- Job: the vertical bar of a laboratory robot's head. It carries a gripper wrist at its foot and a needle drive inside.
- Datum: middle of the back face at the lower end; x forward, z up.
- Back: 12 mm profile rail, screws at z 33.5, 83.5, 158.5 and 208.5, reaching 6.5 mm in.
- Needle slider: 27.85 wide, 22 high, x 8.1 to 47.9, corners R7. It travels 125 mm between stops at z 69 and 216.
- Needle sleeve: 10 mm, at x 42. Fingers must reach it from both sides at z 42 to 68.
- Foot: wrist unit, M4 screws at x 5.5, y ±12. Its 22 mm square motor stands 56 mm up at x 23.
- Top, z 229: motor plate, M3 screws at x 4, y ±16. It also carries the nut of the lift screw, at x -52, which alone holds the ram's height.
- Sheet covers close the front at x 48, with M3 screws at y ±17, z 30, 80 and 214.
- Upward travel ends at a fixed floor, underside z 15, open 42 mm wide up to x 21.
- Needle collision: 65 N.
- 60 a year.

The ram must guide the slider, house a motor and still be open to fingers. I mill it from one 6061-T6 bar, 48 x 40 x 229 mm, and anodise it black.

A 28 mm channel, open to the front, lets the slider go in from there. Its floor at x 11.5 clears the wrist motor by 0.5 mm. From z 69 to 216 it is 3.5 mm deeper. The slider runs only in this part, so the steps at its ends are the stops: 147 - 22 = 125 mm.

The back wall is still 8 mm thick there, so the rail screws end 1.5 mm short of the slider. The R6.5 corners suit a 12 mm cutter and clear the slider's R7.

The 6 mm side walls take the covers' M3 threads. Between z 42 and 68 they are cut back to x 31 for the fingers, while the back stays whole. In a needle collision the lift screw holds against the needle from x -52, so the back carries at most 65 N x (42 + 52) mm = 6.1 N m. In its section of 40 x 11.5 mm that is 7 MPa, which is little for 6061-T6.

An M4 thread in one side, at z 11.5, holds a screw whose 7 mm head meets the fixed floor.

The model, in build123d:

```python
"""Ram. Its lower end is at z 0, but its back face lies at x 114: take 114 off x for the brief's datum."""

from build123d import *

UP = (0, 0, 1)
DOWN = (0, 0, -1)
EAST = (1, 0, 0)
WEST = (-1, 0, 0)
SOUTH = (0, -1, 0)
LOW, CUT = (Align.CENTER, Align.CENTER, Align.MIN), Mode.SUBTRACT


def grid(dx, dy, x=0, y=0):
    return [(x + i * dx, y + j * dy) for i in (-1, 1) for j in (-1, 1)]


def level(z, places, x=0, y=0):
    return [(x + u, y + v, z) for u, v in places]


FOOT_H = 25
BASE_T = 10
BASE = FOOT_H + BASE_T
HUB_TOP = 65
WORLD = Location()
TABLE = BASE + HUB_TOP
RING_FLOOR = 15
PILLAR_L = 208
CAP_T = 17
CAP_Z = TABLE + RING_FLOOR + PILLAR_L
LIFT = 147
NEEDLE = 125
RAIL15, RAIL12 = (180, 15, 10, 40, 16, 32, 58.8, 25), (200, 12, 8, 25, 13, 27, 45.4, 20)  # length, width, height, pitch; carriage: height, width, length, screw pitch
FLOOR, FLOOR_T = CAP_Z + CAP_T + RAIL15[4], 6
RAM_X, RAM_W, RAM_FOOT, WRIST_H, RAM_SLOT, RAM_STOP = (114, 162), 40, 308, 28, 28, (130, FLOOR - 3.5)
UPRIGHT_H = 56
PLATE_5 = 5
LIFT_RAIL_Z = 462
SLIDER_Z = 535
SLIDER_H = 22
SLIDER_BACK = 122
LIFT_FACE, RAM_Z, RAM_CAP_SCREWS = FLOOR + FLOOR_T + UPRIGHT_H, RAM_FOOT + WRIST_H + PLATE_5, [(118, -16), (118, 16)]
RAM_TOP = LIFT_FACE + PLATE_5 + LIFT
RAM_H = RAM_TOP - RAM_Z
RAM_FRONT_SCREWS = grid(17, 67, 0, 147)
APRON_SCREWS = [(-17, 30), (17, 30)]
RAM_FOOT_SCREWS = [(119.5, -12), (119.5, 12)]
RAM_CORNER, RAM_POCKETS = 6.5, [(SLIDER_BACK + 3.5, -10, RAM_H + 10), (SLIDER_BACK, SLIDER_Z - NEEDLE - RAM_Z, SLIDER_Z + SLIDER_H - RAM_Z)]  # the deeper run stops the slider
FINGER_GAP = (145, 42, 68)  # from x, between z: here the ram is open for two fingers on the needle's sleeve


def spots(frame, points, way=UP):
    return [frame * Plane(p, z_dir=way).location for p in points]


def block(x0, x1, y0, y1, z0, z1, mode=Mode.ADD):
    with Locations((x0, y0, z0)):
        Box(x1 - x0, y1 - y0, z1 - z0, align=Align.MIN, mode=mode)


def studs(points, d, height, way=UP, mode=Mode.ADD):
    with Locations(*spots(WORLD, points, way)):
        Cylinder(d / 2, height, align=LOW, mode=mode)


def holes(points, d, depth, way=UP):
    studs(points, d, depth, -Vector(way), CUT)


def rail_holes(rail, middle):
    count = int((rail[0] - 10) // rail[3]) + 1
    return [middle + (k - (count - 1) / 2) * rail[3] for k in range(count)]


LIFT_RAIL_SCREWS = [rail_holes(RAIL12, LIFT_RAIL_Z)[k] for k in (0, 2, 5, 7)]

with BuildPart() as part:
    block(*RAM_X, -RAM_W / 2, RAM_W / 2, 0, RAM_H)
    for back, z0, z1 in RAM_POCKETS:
        with BuildSketch(Plane.YZ.offset(back)):
            with Locations((0, (z0 + z1) / 2)):
                RectangleRounded(RAM_SLOT, z1 - z0, RAM_CORNER)
        extrude(amount=50, mode=CUT)
    block(FINGER_GAP[0], RAM_X[1], -RAM_W, RAM_W, *FINGER_GAP[1:], CUT)
    holes([(RAM_X[1], y, z) for y, z in RAM_FRONT_SCREWS + APRON_SCREWS], 3, 10, EAST)
    holes([(RAM_X[0], 0, z - RAM_Z) for z in LIFT_RAIL_SCREWS], 3, 14, WEST)
    holes([(RAM_STOP[0], -RAM_W / 2, RAM_STOP[1] - RAM_Z)], 4, (RAM_W - RAM_SLOT) / 2, SOUTH)
    holes(level(RAM_H, RAM_CAP_SCREWS), 3, 11)
    holes(level(0, RAM_FOOT_SCREWS), 4, 10, DOWN)

result = part.part
```
